Middle gear in the rear drive of a 1.4 kg toy truck. It takes the motion from one acetal gear and passes it on, slower, to the acetal gear on the axle.

Distances are along its pin, from the face of the first case collar; the second collar is at 13.4 mm.
- Fixed steel pin, 3 mm in diameter.
- Input pinion: 12 teeth, module 0.8, shift +0.3, centre distance 16.8 mm. It covers 0 to 5.7 mm.
- Output wheel: 30 teeth, module 1, shift -0.3, centre distance 21 mm, from 5.9 to 12.7 mm.
- Each mesh reduces 2.5:1; pressure angle 20 degrees.
- The output wheel carries 0.21 N m running and 0.55 N m at a stall.
- 1,200 rpm, greased, closed case.
- Yearly need: 50,000.

Both neighbours are acetal, so I mould this one in nylon: unlike plastics wear less on each other, and PA6 takes the shocks of a stalled wheel.

The centre distances fix a 30-tooth wheel of module 0.8 and a 12-tooth pinion of module 1, in one piece so that the torque needs no joint. The pinion's profile is shifted out by 0.3, which avoids a weak undercut root.

The wheel is 5 mm wide and the pinion 8 mm long. Together they make 13 mm, which leaves 0.4 mm of end play. At a stall the pinion's teeth carry 0.55 / 0.015 = 37 N over 6.8 mm, or about 16 MPa at the root.

The wheel's face is hollowed 3 mm deep to a 2 mm web, which evens out the wall and keeps it round as it shrinks. The 3.12 mm bore is straight for 7 mm in its middle and tapers toward both ends for release.

CAD program (FreeCAD, mm):

```python
"""Second drive gear."""

import FreeCAD as App
import Part
from FreeCAD import Vector
from math import acos, cos, degrees, pi, radians, sin, tan

PIN_DRAFT = 0.6


def polar(r, angle):
    return Vector(r * cos(radians(angle)), r * sin(radians(angle)), 0)


DRIVE_STAGES = ((0.6, 10, 40), (0.8, 12, 30), (1, 12, 30))


def backlash(m):
    return round(0.08 * m + 0.03, 2)


def tip_diameter(m, z, shift):
    return m * (z + 2 + 2 * shift) - 0.06


def gear(m, z, shift=0):
    """20 degree involute teeth, the first on +x."""
    r, alpha = m * z / 2, radians(20)
    base, tip, root = r * cos(alpha), tip_diameter(m, z, shift) / 2, r - m * (1.25 - shift)
    involute = lambda a: tan(a) - a
    half = lambda q: degrees((m * (pi / 2 + 2 * shift * tan(alpha)) - backlash(m)) / (2 * r) + involute(alpha) - involute(acos(min(base / q, 1))))
    low = base if base > root + 0.1 else root
    flank = [(q, half(q)) for q in (low, low + 0.45 * (tip - low), tip)]
    edges = []
    for k in range(z):
        a = 360 * k / z
        rise = [polar(q, a - h) for q, h in flank]
        fall = [polar(q, a + h) for q, h in reversed(flank)]
        start, end = polar(root, a - flank[0][1]), polar(root, a + flank[0][1])
        if low > root:
            edges.append(Part.LineSegment(start, rise[0]).toShape())
        edges.append(Part.Arc(*rise).toShape())
        edges.append(Part.LineSegment(rise[2], fall[0]).toShape())
        edges.append(Part.Arc(*fall).toShape())
        if low > root:
            edges.append(Part.LineSegment(fall[2], end).toShape())
        edges.append(Part.LineSegment(end, polar(root, a + 360 / z - flank[0][1])).toShape())
    return Part.Face(Part.Wire(edges))


def shift_of(stage):
    """Small pinions are shifted out, and their wheels in by as much."""
    return 0.35 if stage[1] < 12 else 0.3


def pinion_of(stage):
    return gear(stage[0], stage[1], shift_of(stage))


def wheel_of(stage):
    return gear(stage[0], stage[2], -shift_of(stage))


def ring(outer_d, inner_d, h, draft):
    """A ring from z = 0 that has its full size there and tapers upward."""
    taper = h * tan(radians(draft))
    outer = Part.makeCone(outer_d / 2, outer_d / 2 - taper, h)
    inner = Part.makeCone(inner_d / 2, inner_d / 2 + taper, h)
    return outer.cut(inner)


def bore(d, z0, z1, land=6):
    """A bore on the z axis: straight for a land in the middle, and drafted toward both ends."""
    low, high = (z0 + z1 - land) / 2, (z0 + z1 + land) / 2
    middle = Part.makeCylinder(d / 2, land, Vector(0, 0, low))
    ends = []
    for start, end in ((low, z0), (high, z1)):
        h = abs(end - start)
        ends.append(Part.makeCone(d / 2, d / 2 + h * tan(radians(PIN_DRAFT)), h, Vector(0, 0, start), Vector(0, 0, end - start)))
    return middle.multiFuse(ends)


def compound(wheel, pinion, wheel_w, pinion_w, pin_d):
    """A wheel from z = 0, with the next stage's pinion on top of it."""
    root = wheel[0] * (wheel[2] / 2 - 1.6)
    p = wheel_of(wheel).extrude(Vector(0, 0, wheel_w))
    if wheel_w > 3:
        p = p.cut(ring(2 * root - 3.2, pin_d + 3.6, wheel_w - 2, 3))
    teeth = pinion_of(pinion).extrude(Vector(0, 0, pinion_w))
    p = p.fuse(teeth.translated(Vector(0, 0, wheel_w))).removeSplitter()
    return p.cut(bore(pin_d + 0.12, 0, wheel_w + pinion_w, min(wheel_w + 2, 7)))


result = compound(*DRIVE_STAGES[1:], 5, 8, 3)
Part.show(result)
```
